Pressing this key stops a robotic mower, so it must work wherever a hand strikes it and must never jam. Measure x from its hinge axis toward the mower's nose, y from the centre line and z from the closed deck below. Two cradles at y = ±28, open at the top, with 3.84 mm bores, hold the hinge at z = 11.8. A panel from z = 13.8 to 16 covers the hinge and has an opening cut to suit. Two springs, 5.6 mm across inside, stand on the deck at x = 60.5, y = ±16, and push up with 3 N each at a length of 25.8 mm. Two magnets, 6 mm across and 3 mm thick, sit at x = 60.5, y = ±32, with their lower faces at z = 9.3; they must sink by at least 5.3 mm to open switches under the deck, without touching it. It lives in sun and rain; 20,000 a year.

A plunger can cock in its guide when it is hit at a corner. A lever can't, so the key swings as one piece about a moulded 3.6 mm pin, 62 mm long. ASA keeps its red in the sun, and moulding gives key, tongue and pin in one shot, parted through the pin.

The pressed face is 45 × 92 mm and stands 12 mm above the panel, easy to find with a palm. A lip 1.8 mm wide round its foot catches under the panel and stops it at the top. After 8° the lip's front edge, 84.8 mm from the hinge, meets the deck. The magnets have then sunk 8.4 mm at their middles, and the front edges of their bosses are still 0.3 mm clear.

The tongue is only 1.6 mm thick, so three ribs stiffen it and land on the deck under a blow. Pegs centre the springs, and bosses hold the magnets.

The part in CadQuery (millimetres):

```python
"""Stop key. A lever: wherever it is pressed it swings down as one, until its flange meets the deck.

Here x runs toward the tail from the middle of the key, so the hinge is at x = 60.5; z runs up, with the deck at z = 221.
"""

import math
import cadquery as cq

PANEL_Z = 237
PANEL_WALL = 2.2
STOP_X, STOP_L, STOP_W, STOP_TOP = -14.5, 45, 92, 249
STOP_PIVOT_X = 46
STOP_PIVOT_Z = 232.8
STOP_PIN = 3.6
CRADLE_Y = 28
STOP_SPRING_Y, STOP_MAGNET_Y, STOP_MAGNET_Z = 16, 32, 230.3
SIDES = (-1, 1)
ROOT, SEAT_ROOT = 0.8, 0.4
STOP_CORNER = 10


def tan(degrees):
    return math.tan(math.radians(degrees))


def post(x, y, tip, root, d, draft=0.6):
    """A round boss or core pin: d across at its tip, wider by the draft toward its root."""
    length = abs(root - tip)
    return cq.Solid.makeCone(d / 2, d / 2 + length * tan(draft), length, cq.Vector(x, y, tip), cq.Vector(0, 0, root - tip))


def tray(z0, z1, grow=0, draft=1):
    """A drafted block on the key's rounded rectangle: grown by grow at z0, narrower toward z1."""
    shape = (
        cq.Sketch()
        .rect(STOP_L + 2 * grow, STOP_W + 2 * grow)
        .vertices()
        .fillet(STOP_CORNER + grow)
    )
    return cq.Workplane("XY", origin=(0, 0, z0)).placeSketch(shape).extrude(z1 - z0, taper=draft)


flange, ceiling, pivot, low, half = PANEL_Z - PANEL_WALL, STOP_TOP - 2.2, STOP_PIVOT_X - STOP_X, STOP_PIVOT_Z, CRADLE_Y - 1.7

key = tray(flange, STOP_TOP).faces(">Z").edges().fillet(3.5)
key = key.union(tray(low, flange, 1.8 + (flange - low) * tan(1)))  # keeps it under the panel
key = key.edges(
    cq.selectors.BoxSelector(
        (-STOP_L / 2 - 0.5, -STOP_W / 2 - 0.5, flange - 0.1),
        (STOP_L / 2 + 0.5, STOP_W / 2 + 0.5, flange + 0.1),
        boundingbox=True,
    )
).fillet(SEAT_ROOT)
key = key.cut(tray(flange - 3, ceiling, -2.2).faces(">Z").edges().fillet(1.3))

# Tongue and pin; the tongue's ribs land on the deck under a blow
tongue = cq.Workplane("XY", origin=(STOP_L / 2, 0, low)).box(pivot - STOP_L / 2, 2 * half, 1.6, centered=(False, True, False))
pin = cq.Workplane("XZ", origin=(pivot, CRADLE_Y + 3, low)).circle(STOP_PIN / 2).extrude(2 * (CRADLE_Y + 3))
key = key.union(tongue).union(pin)

side = [(STOP_L / 2 - 1.9, low + 1), (STOP_L / 2 - 1.7, low - 6.1), (STOP_L / 2 + 2.5, low - 6.7), (pivot - 0.5, low - 1), (pivot - 0.5, low + 1)]
thin, thick = 1.4 / 2, 1.4 / 2 + 10 * tan(0.6)
rib = (
    cq.Workplane("XZ", origin=(0, 2, 0))
    .polyline(side)
    .close()
    .extrude(4)
    .intersect(
        cq.Workplane("YZ")
        .polyline([(-thin, low - 8), (thin, low - 8), (thick, low + 2), (-thick, low + 2)])
        .close()
        .extrude(pivot + 2)
    )
)
for y in (2 - half, 0, half - 2):
    key = key.union(rib.translate((0, y, 0)))


def tongue_root(edge):
    """Chooses the long inside corners of the tongue: at the flange, the pin and the ribs."""
    c = edge.Center()
    return edge.Length() > 30 and STOP_L / 2 < c.x < pivot - 0.5 and abs(c.y) < half - 0.3 and low - 0.1 < c.z < low + 1.7


key = key.edges().filter(tongue_root).fillet(SEAT_ROOT)

for s in SIDES:  # peg of a spring, and seat of a magnet 6 x 3
    key = key.union(post(0, s * STOP_SPRING_Y, ceiling - 4, STOP_TOP - 1, 4.4))
    key = key.union(post(0, s * STOP_MAGNET_Y, STOP_MAGNET_Z, STOP_TOP - 1, 9))
    for y, r in ((STOP_SPRING_Y, SEAT_ROOT), (STOP_MAGNET_Y, ROOT)):
        key = key.edges(
            cq.selectors.BoxSelector((-1, s * y - 1, ceiling - 0.1), (1, s * y + 1, ceiling + 0.1))
        ).fillet(r)
    key = key.cut(post(0, s * STOP_SPRING_Y, ceiling, ceiling - 5, 2))
    key = key.cut(cq.Workplane("XY", origin=(0, s * STOP_MAGNET_Y, STOP_MAGNET_Z - 1)).circle(6.1 / 2).extrude(4))
    key = key.cut(post(0, s * STOP_MAGNET_Y, ceiling, STOP_MAGNET_Z, 4.6))

result = key
```
